- Closes the underside of a mini servo's case and keeps dust out. 30,000 a year.
- Datum: centre of the outer underside, z up, x lengthwise.
- Case edge above: z 1.8, outline 28.2 × 12.7 mm. Its opening is 26.2 × 10.7 mm, with posts of 1.6 mm radius round the screws.
- Four 1.4 mm screws at x ±12.7, y ±4.95, driven from below; heads Ø2.5 × 0.8 mustn't stand out.
- Circuit board: 21.8 × 10.4 mm, centred on the datum, underside z 2.7. In a hard landing it and the 4 g motor on it may drop 0.3 mm at most.
- A foam pad, 2.5 mm thick, lies between cover and board at x −5.95 and should be squeezed by about a third.
- The +x end wall, 1 mm thick, has a notch 5.3 mm wide, open downward. A soft lead boot sits in it, underside z 3.95, and wants 0.2 mm of squeeze.

Most of the heights follow from the board. A 1 mm floor leaves 1.7 mm for the 2.5 mm pad, a squeeze of 32%. The lip that centres the cover in the case, with 0.1 mm of gap, runs up to z 2.5. There it ends 0.2 mm under the board's edge and catches board and motor in a knock.

At the +x end a tongue, 5.2 mm wide, rises to z 4.15. It fills the notch and presses 0.2 mm into the boot.

The screw heads sit in corner notches 0.8 mm deep, which leave 1 mm of solid material under each head. The notches open downward, so the mould needs no slides. The material is injection-moulded PA6-GF30, stiff enough for the thin floor to hold the pad's push.

The part in CadQuery (millimetres):

```python
"""Bottom cover."""

from math import radians, tan
import cadquery as cq

CASE_L = 28.5
CASE_W = 13
CORNER_R = 0.8
FOOT_R = 0.5
SEAM_Z = 17.5  # main seam, and top of the gear deck
COVER_H = 1.8  # lower seam
WALL = 1
DRAFT = 0.5
LIP_T = 0.8
LIP_GAP = 0.1
INNER_R = 0.3
DECK_Z = SEAM_Z - WALL  # underside of the deck
SLIP = 0.05
PLAY = 0.1
END_FLOAT = 0.2
SCREW_IN = 1.55  # from the outer faces
SCREW_HEAD_H = 0.8
SCREW_CLEAR = 1.6
POST_R = 1.5
POST_BLEND = 0.5
NOTCH_R = 1.35  # corner notch round the head
SCREW_GRID = (CASE_L - 2 * SCREW_IN, CASE_W - 2 * SCREW_IN, 2, 2)
MOTOR_L = 13
BOARD_T = 0.8
BOARD_TOP = DECK_Z - MOTOR_L
BOARD_Z = BOARD_TOP - BOARD_T
LEAD_Z = 5.3
BOOT_NECK = (5.3, 2.7)
BOOT_SQUEEZE = 0.2  # on the lead, and again by the bottom cover


def lean(height):
    """What the draft takes off a side over that height."""
    return height * tan(radians(DRAFT))


def up(z):
    return cq.Workplane("XY", origin=(0, 0, z))


def down(z):
    return cq.Workplane(cq.Plane(origin=(0, 0, z), xDir=(1, 0, 0), normal=(0, 0, -1)))


COVER_INSET = lean(SEAM_Z - COVER_H)  # the case is this much slimmer a side at the lower seam


def case_outline(inset=0):
    return (
        cq.Sketch()
        .rect(CASE_L - 2 * inset, CASE_W - 2 * inset)
        .vertices()
        .fillet(CORNER_R - inset)
    )


def case_room(inset=0):
    """The inside of the case between its four screw posts."""
    return (
        cq.Sketch()
        .rect(CASE_L - 2 * (WALL + inset), CASE_W - 2 * (WALL + inset))
        .rarray(*SCREW_GRID)
        .circle(POST_R + inset, mode="s")
        .reset()
        .clean()
        .vertices()
        .fillet(POST_BLEND)
    )


cover = (
    down(COVER_H)
    .placeSketch(case_outline(COVER_INSET))
    .extrude(COVER_H, taper=DRAFT)
    .faces("<Z")
    .edges()
    .fillet(FOOT_R)
)

# locating lip, which also backs the board and the motor in a knock
lip, lip_h = COVER_INSET + LIP_GAP, BOARD_Z - END_FLOAT - COVER_H
cover = (
    cover.union(up(COVER_H).placeSketch(case_room(lip)).extrude(lip_h))
    .cut(up(WALL).placeSketch(case_room(lip + LIP_T)).extrude(BOARD_Z - WALL))
    .edges(cq.selectors.BoxSelector((-CASE_L, -CASE_W, WALL - SLIP), (CASE_L, CASE_W, WALL + SLIP)))
    .fillet(INNER_R)
)

# tongue that closes the notch and squeezes the strain relief onto the lead
tongue_x = CASE_L / 2 - COVER_INSET
tongue_h = LEAD_Z - BOOT_NECK[1] / 2 + BOOT_SQUEEZE - COVER_H
cover = cover.union(
    cq.Workplane(origin=(tongue_x - WALL, 0, COVER_H))
    .box(WALL, BOOT_NECK[0] - PLAY, tongue_h, centered=(False, True, False))
).union(
    cq.Workplane(origin=(tongue_x - WALL - LIP_T, 0, COVER_H))
    .box(WALL + LIP_T, BOOT_NECK[0] - PLAY, lip_h, centered=(False, True, False))
)

# corner notches for the screw heads
notches = (
    cq.Workplane()
    .rarray(CASE_L, CASE_W, 2, 2)
    .rect(2 * (SCREW_IN + NOTCH_R), 2 * (SCREW_IN + NOTCH_R))
    .extrude(SCREW_HEAD_H)
    .edges("|Z")
    .fillet(NOTCH_R)
)
screw_holes = cq.Workplane().rarray(*SCREW_GRID).circle(SCREW_CLEAR / 2).extrude(COVER_H)
cover = cover.cut(notches).cut(screw_holes)

result = cover
```
